Each end of a stator tooth needs a cap that keeps the coil off the iron and guides the wire as it is wound. Measured from the motor's axis, the tooth is 16 mm wide from radius 60 to 74.5 mm, its sides are lined with 0.25 mm paper, and the stator's bore has a radius of 58 mm. Neighbouring teeth stand 30° away, and a winding needle 2.8 mm wide passes midway between them. The coil has 35 turns of 1.5 mm enamelled wire, up to eight in a layer, and builds up 7.8 mm. A flat ring board, 119 to 157 mm across, then rests on the caps at one end, clear of the wire. The whole is potted in epoxy and runs at about 115 °C. 72,000 are needed a year.

The cap has to stay stiff at 115 °C with walls near 1 mm, so I mould it in PPS-GF40, parted on the face that lies on the stack. The wire bends over a bed 2 mm high whose edges are rounded through their full height, so the enamel is not nicked.

Two cheeks, 1.5 mm thick, hold the layers 13.9 mm apart, room for eight wires. They stand 10.5 mm high. The coil ends at 2 + 7.8 = 9.8 mm, so the board rests on the cheeks and not on copper.

The inner cheek is 28 mm wide and starts at 58.8 mm, clear of the stator's bore. Between it and the next cap 3.4 mm stays open for the needle. The outer cheek can be 35 mm wide, as the teeth spread there. Two lips, 0.8 mm thick and 16.6 mm apart, reach 3 mm down over the lined tooth, locate the cap and cover the end of the paper.

CAD program (FreeCAD, mm):

```python
"""Tooth insulator."""

import math

import FreeCAD as App
import Part
from FreeCAD import Vector

EDGE = 0.5  # the bed runs this far into each cheek, and the lips stop this far short of it
LIP_T, LIP_L, BED_H, CHEEK_T, CHEEK_H = 0.8, 3, 2, 1.5, 10.5
COIL_FROM = 60.3
COIL_TO = 74.2
COIL_IN = 9.1


def bed():
    """The bed under the coil, with its two upper edges rounded."""
    x = COIL_FROM - EDGE
    r = BED_H - 0.01
    y, z = COIL_IN - r, BED_H - r  # centre of the rounding
    d = r * math.sqrt(0.5)
    a = Vector(x, -COIL_IN, 0)
    b = Vector(x, COIL_IN, 0)
    c = Vector(x, COIL_IN, z)
    e = Vector(x, y, BED_H)
    f = Vector(x, -y, BED_H)
    g = Vector(x, -COIL_IN, z)
    outline = Part.Wire([
        Part.LineSegment(a, b).toShape(),
        Part.LineSegment(b, c).toShape(),
        Part.Arc(c, Vector(x, y + d, z + d), e).toShape(),
        Part.LineSegment(e, f).toShape(),
        Part.Arc(f, Vector(x, -y - d, z + d), g).toShape(),
        Part.LineSegment(g, a).toShape(),
    ])
    return Part.Face(outline).extrude(Vector(COIL_TO - COIL_FROM + 2 * EDGE, 0, 0))


def cheek(u, width):
    """An upright cheek, drafted 1 degree on all four sides."""
    t, w = CHEEK_T / 2, width / 2
    draft = CHEEK_H * math.tan(math.radians(1))
    # the wedge narrows along y, so it is stood up afterwards
    wedge = Part.makeWedge(
        u - t, 0, -w, -w + draft, u - t + draft,
        u + t, CHEEK_H, w, w - draft, u + t - draft,
    )
    return wedge.rotated(Vector(0, 0, 0), Vector(1, 0, 0), 90)


CHEEKS = [(COIL_FROM - CHEEK_T / 2, 28), (COIL_TO + CHEEK_T / 2, 35)]  # (middle, width)

parts = [cheek(u, width) for u, width in CHEEKS]
for y in (COIL_IN - LIP_T, -COIL_IN):
    parts.append(Part.makeBox(COIL_TO - COIL_FROM - 2 * EDGE, LIP_T, LIP_L,
                              Vector(COIL_FROM + EDGE, y, -LIP_L)))
cap = bed().multiFuse(parts).removeSplitter()

result = cap
Part.show(result)
```
